- Threaded port for the water tanks of a floor scrubber. The tanks are HDPE with an 8 mm wall, too thin and soft for a pipe thread of their own.
- Three in each machine, 900 a year: one for the clean-water outlet, two for level switches.
- Each sits in a 30 mm hole in a flat upright wall and is fitted from outside.
- What screws in: a strainer with a G1/2 male thread 12 mm long, or a switch with one 15 mm long. Both seal on the port's outer face, with hexagons of 30 and 27 mm.
- Up to 1 m of water, with detergent. On one tank also 17 kPa of suction.
- It must neither leak nor turn when a fitting is tightened.

HDPE can't be glued reliably, but it welds to itself. So the boss is HDPE too, and round, so that it can be spun against the wall until the faces melt together. It is turned from rod.

A 29.6 mm spigot centres it in the hole and reaches through the 8 mm wall, with a slight taper at its end to find the way in. At the hole's full 30 mm it would have no play, and would bind and melt there before the flange is welded. The smaller size leaves 0.2 mm all round for it to spin. The 44 mm flange outside gives the weld a ring of 814 mm², at a large radius, where it resists the torque of tightening.

The flange stands 9 mm high. With the spigot that makes 17 mm of G1/2 thread, enough for the switch's 15, and more than six turns of engagement for either fitting in a soft material. The wall round the thread is 4.3 mm in the spigot. The flat outer face is wide enough for both seals.

The model, in build123d:

```python
"""Outlet boss. Spin-welded boss, tapped G1/2"""

from build123d import *

TANK_WALL = 8
OUTLET_H = 9
G_HALF = 20.955


def outline(points, r=0):
    """A polygon with rounded corners; a third number is that corner's own radius."""
    turning = sum(a[0] * b[1] - b[0] * a[1] for a, b in zip(points, [*points[1:], points[0]]))
    with BuildSketch() as shape:
        Polygon(*[p[:2] for p in points[::1 if turning > 0 else -1]], align=None)
        for p in points:
            if radius := p[2] if len(p) > 2 else r:
                fillet(shape.vertices().sort_by_distance((*p[:2], 0))[0], radius)
    return shape.sketch


profile = [(G_HALF / 2, -TANK_WALL), (14, -TANK_WALL), (14.8, 1 - TANK_WALL), (14.8, 0), (22, 0), (22, OUTLET_H - 1), (21, OUTLET_H), (G_HALF / 2, OUTLET_H)]  # the spigot spins in a 30 mm hole with 0.2 of play all round

with BuildPart() as part:
    with BuildSketch(Plane.XZ):
        add(outline(profile))
    revolve(axis=Axis.Z)

result = part.part
```
